We need the arm that joins the lower jaw to the upper handle of slip-joint pliers, 50,000 a year. From the pivot's axis, x runs toward the handles and z = 0 lies between the arms. The jaws meet on a line at 40° to x, 6 mm above the pivot (square to the line), with the work centred 24 mm out, in gaps down to 10 mm. A pivot 7.7 mm round and 6 mm across flats must turn with this arm, its head seated at z = 3.3. The other arm lies behind z = −0.05. Its slot runs at −40° from a first seat on the pivot's axis, with six seats 4.9 mm apart and narrower necks between, so the pivot can move 24.5 mm along it; its shank reaches 8.9 mm below and, rising toward the handles, 7.4 to 9.4 mm above the slot's line, and ramps up toward this arm from 37 mm past the first seat. The flats must line up with the slot at 75° open, where the swing ends. Closing must stop before the handles meet. Loads are 510 N at x = 100, through a soft sleeve from x = 55, and 4,100 N at the pivot.

To line up at 75° open, the keyed hole's flats lie at −40° − 75° = −115° when shut. The hole is 0.02 mm smaller than the pivot, so a press fit makes the two turn as one. Its 3.25 mm depth carries 4,100 / (7.7 × 3.25) = 164 MPa of mean bearing pressure.

The arm is a 42CrMo4 forging, hardened after cutting. A milled pocket makes room for the other shank, and its walls double as stops. Two long walls end the swing at 75.5° or slightly more, just past alignment. A shoulder with a 10 mm crown lands on the shank's upper edge on closing, and the crown keeps the contact off a sharp corner. A round scoop clears the other arm's ramp when fully open.

The jaw is 8 mm thick, with a toothed recess for pipe and fine teeth at the tip. Teeth and hole are broached straight through.

The part in CadQuery (millimetres):

```python
"""Front arm."""

import math
import cadquery as cq

JAW_T = 8
FACE_Z = 3.3
DRAFT, EDGE_R = 5, 0.8
STEP_COVE, STEP_R = 2, 1  # under and over the step from arm to jaw
NECK_X = 48  # from here on the handles swell
JOINT_GAP = 0.1
POCKET = [(34, -9, 0), (7.7, -9, 1), (12.5, -21.5, 0), (-24, -21.5, 0),  # along and across the pivot's flats, corner radius
          (-24, 8, 0), (-7.2, 8.6, 1), (-5.2, 13, 10), (-3.2, 30, 0), (34, 30, 0)]
POCKET_R = 0.5
SCOOP_AT, SCOOP_WAY, SCOOP_D = (18, 3), (4, 5, 2), 16  # clears the ramp when fully open in the last seats
JAW_ANGLE = 40
RECESS_AT = (-24, 6)  # from the pivot, along and across the line on which the jaws meet
TIP_AT = -12.3
RUN_OUT, BROACH_T = 2, 12  # how far the broach reaches past the tip, and in front of the jaw
COARSE_N, COARSE_FIRST, COARSE_STEP, COARSE_FACE = 5, (-6.4, 0), (1.75, 0.65), (0.35, 0.8)
RECESS_APEX, RECESS_END = (1.6, 3.5), 7.2
FINE_PITCH, FINE_DEPTH, FINE_LAND = 0.9, 0.4, 0.2
FINE_TIP_N, FINE_ROOT_N = 5, 3
SLOT_ANGLE = -40
SEAT_D = 7.8
PANELS = [(32.2, 8, 22.6, 5.7, 0), (-9.9, -7.9, 9.4, 3.3, 90)]
PANEL_DEPTH, PANEL_SLOPE = 0.5, 30
SHOULDER_D = SEAT_D - 0.1
FLATS = 6
FLATS_R = 0.5
PRESS = 0.02  # the front arm's double-D hole is so much smaller
RELEASE = 75  # the opening at which the flats lie along the slot; they pass the necks from 61
GRIP_T = [10.3, 11.9, 13.1, 13.8, 14, 13.9, 13.5, 12.9, 12.2]  # at even steps from mouth to bulb
GRIP_WALL = 1
HANDLE_ROUND = 0.33
HANDLE_W, HANDLE_END = 9.2, [(1.7, 0.9), (3.3, 0.62), (4.9, 0.22)]  # steel in the grips

STEP_AT = (-30.3, -7)  # centre of the curved step behind the jaw
STEP_FOOT_R = 16.4  # radius at its foot
ROOT = [(13, 0), (14, -0.2), (15, -0.8), (16.2, -2)]  # how the broached face ends, behind the teeth: along, into the jaw
OUTLINE = [(-33, -18.5, 0), (-31.2, -20.6, 0), (-14.7, -20.6, 44), (17.6, 3.2, 58), (NECK_X + 2, 3.3, 0),
           (NECK_X + 2, 12.1, 0), (3.5, 12.1, 31)]  # as forged, with stock where it is broached: x, y, corner radius
GRIP_X = (54.6, 131.4)  # mouth and bulb
GRIP = [(8, 11.3), (9.1, 10.9), (10.3, 10.2), (10.9, 9.8), (11, 9.6),
        (10.3, 9.6), (9, 9.7), (7.3, 10), (6.3, 10.5)]  # y and width at each GRIP_T
KEY_ANGLE = SLOT_ANGLE - RELEASE


def rounded_outline(corners, plane="XY", origin=(0, 0, 0)):
    """A closed wire through x, y, corner radius."""
    outline = cq.Workplane(plane, origin=origin)
    points = [cq.Vector(x, y, 0) for x, y, _ in corners]
    for k, (_, _, radius) in enumerate(corners):
        corner = points[k]
        back = (points[k - 1] - corner).normalized()
        ahead = (points[(k + 1) % len(points)] - corner).normalized()
        half = back.getAngle(ahead) / 2
        start = corner + back * (radius / math.tan(half))
        outline = outline.lineTo(start.x, start.y) if k else outline.moveTo(start.x, start.y)
        if radius:
            middle = corner + (back + ahead).normalized() * (radius / math.sin(half) - radius)
            end = corner + ahead * (radius / math.tan(half))
            outline = outline.threePointArc((middle.x, middle.y), (end.x, end.y))
    return outline.close()


def double_d(diameter, flats):
    return (
        cq.Workplane(origin=(0, 0, -JAW_T))
        .circle(diameter / 2)
        .extrude(2 * JAW_T)
        .intersect(cq.Workplane().box(2 * diameter, flats, 4 * JAW_T))
        .edges("|Z")
        .filter(lambda edge: abs(edge.Center().y) > 1)
        .fillet(FLATS_R)
    )


def teeth():
    """What is broached off the jaw. The other arm's jaw has the same recess, turned half round."""
    def fine(start, count):
        tooth = [(FINE_LAND, 0), ((FINE_PITCH + FINE_LAND) / 2, FINE_DEPTH), (FINE_PITCH, 0)]
        return [(start + k * FINE_PITCH + s, t) for k in range(count) for s, t in tooth]

    tips = [(COARSE_FIRST[0] + k * COARSE_STEP[0], COARSE_FIRST[1] + k * COARSE_STEP[1]) for k in range(COARSE_N)]
    recess = [(s + ds, t + dt) for s, t in tips for ds, dt in ((0, 0), COARSE_FACE)] + [RECESS_APEX, (RECESS_END, 0)]
    corners = [(TIP_AT - RUN_OUT, -BROACH_T), (TIP_AT - RUN_OUT, 2 * RUN_OUT), (TIP_AT, 2 * RUN_OUT), (TIP_AT, 0),
               *fine(-RECESS_END - FINE_LAND - FINE_TIP_N * FINE_PITCH, FINE_TIP_N),
               *[(-s, t) for s, t in reversed(recess)],
               *fine(RECESS_END, FINE_ROOT_N),
               *ROOT, (ROOT[0][0], -BROACH_T)]
    along, across = RECESS_AT
    return (
        cq.Workplane(origin=(0, 0, -JAW_T))
        .polyline([(along + s, across - t) for s, t in corners])
        .close()
        .extrude(2 * JAW_T)
        .rotate((0, 0, 0), (0, 0, 1), JAW_ANGLE)
    )


def handle_rows():
    """x, y, width and thickness from mouth to bulb."""
    mouth, bulb = GRIP_X
    step = (bulb - mouth) / (len(GRIP_T) - 1)
    return [(mouth + k * step, y, min(width - 2 * GRIP_WALL, HANDLE_W), GRIP_T[k] - 2 * GRIP_WALL)
            for k, (y, width) in enumerate(GRIP)]


def end_rows(last, end):
    x, y, width, thick = last
    return [last] + [(x + past, y, width * scale, thick * scale) for past, scale in end]


def handle_section(x, y, width, thick):
    """Widest at the parting of the dies."""
    flat = width / 2 - thick / 2 * math.tan(math.radians(DRAFT))
    radius = HANDLE_ROUND * width
    corners = [(width / 2, 0, 0), (flat, thick / 2, radius), (-flat, thick / 2, radius),
               (-width / 2, 0, 0), (-flat, -thick / 2, radius), (flat, -thick / 2, radius)]
    return rounded_outline(corners, "YZ", (x, y, 0)).val()


def arm_blank():
    """Drafted flanks, a raised jaw, rounded edges and a handle."""
    # Head and neck
    blank = rounded_outline(OUTLINE).extrude(JAW_T / 2, taper=DRAFT).mirror("XY", union=True)

    rise = FACE_Z + STEP_COVE + STEP_R - JAW_T / 2
    run = math.sqrt((STEP_COVE + STEP_R) ** 2 - rise ** 2)
    share = STEP_R / (STEP_COVE + STEP_R)
    step = (
        cq.Workplane("XZ", origin=(*STEP_AT, 0))
        .moveTo(0, -JAW_T / 2)
        .lineTo(0, JAW_T / 2)
        .lineTo(STEP_FOOT_R - run, JAW_T / 2)
        .tangentArcPoint((STEP_FOOT_R - run * (1 - share), JAW_T / 2 - STEP_R + rise * share), relative=False)
        .tangentArcPoint((STEP_FOOT_R, FACE_Z), relative=False)
        .lineTo(2 * NECK_X, FACE_Z)
        .lineTo(2 * NECK_X, -JAW_T / 2)
        .close()
        .revolve(360, (0, 0, 0), (0, 1, 0))
    )
    blank = blank.intersect(step)

    # The flanks' edges, but for those that touch the parting plane
    blank = (
        blank.faces()
        .filter(lambda face: abs(face.normalAt().z) < 0.5)
        .edges()
        .filter(lambda edge: min(abs(edge.startPoint().z), abs(edge.endPoint().z)) > 1)
        .fillet(EDGE_R)
    )
    blank = blank.cut(cq.Workplane("YZ", origin=(NECK_X, 0, 0)).rect(NECK_X, NECK_X).extrude(NECK_X))

    # Handle
    rows = handle_rows()
    neck = blank.faces(">X").val().outerWire()
    handle = cq.Solid.makeLoft([neck, *[handle_section(*row) for row in rows]])
    handle_end = cq.Solid.makeLoft([handle_section(*row) for row in end_rows(rows[-1], HANDLE_END)])
    return blank.union(cq.Workplane(obj=handle)).union(cq.Workplane(obj=handle_end))


def front_body():
    """The front arm without teeth and hole."""
    pocket = (
        rounded_outline(POCKET, origin=(0, 0, JOINT_GAP / 2))
        .extrude(-JAW_T)
        .faces(">Z")
        .edges()
        .fillet(POCKET_R)
        .rotate((0, 0, 0), (0, 0, 1), KEY_ANGLE)
    )
    body = arm_blank().cut(pocket)
    for x, y, length, width, angle in PANELS:
        panel = (
            cq.Workplane(origin=(x, y, FACE_Z))
            .slot2D(length, width, angle)
            .extrude(-PANEL_DEPTH, taper=PANEL_SLOPE)
        )
        body = body.cut(panel)
    return body


# Scoop in the joint face
scoop = cq.Workplane(
    obj=cq.Solid.extrudeLinear(
        cq.Wire.makeCircle(SCOOP_D / 2, cq.Vector(*SCOOP_AT, JOINT_GAP / 2), cq.Vector(0, 0, 1)),
        [],
        cq.Vector(*SCOOP_WAY).normalized() * JAW_T,
    )
).rotate((0, 0, 0), (0, 0, 1), KEY_ANGLE)
arm = front_body().cut(scoop)

# Teeth and keyed hole
keyed_hole = double_d(SHOULDER_D - PRESS, FLATS - PRESS).rotate((0, 0, 0), (0, 0, 1), KEY_ANGLE)
arm = arm.cut(teeth()).cut(keyed_hole)

result = arm
```
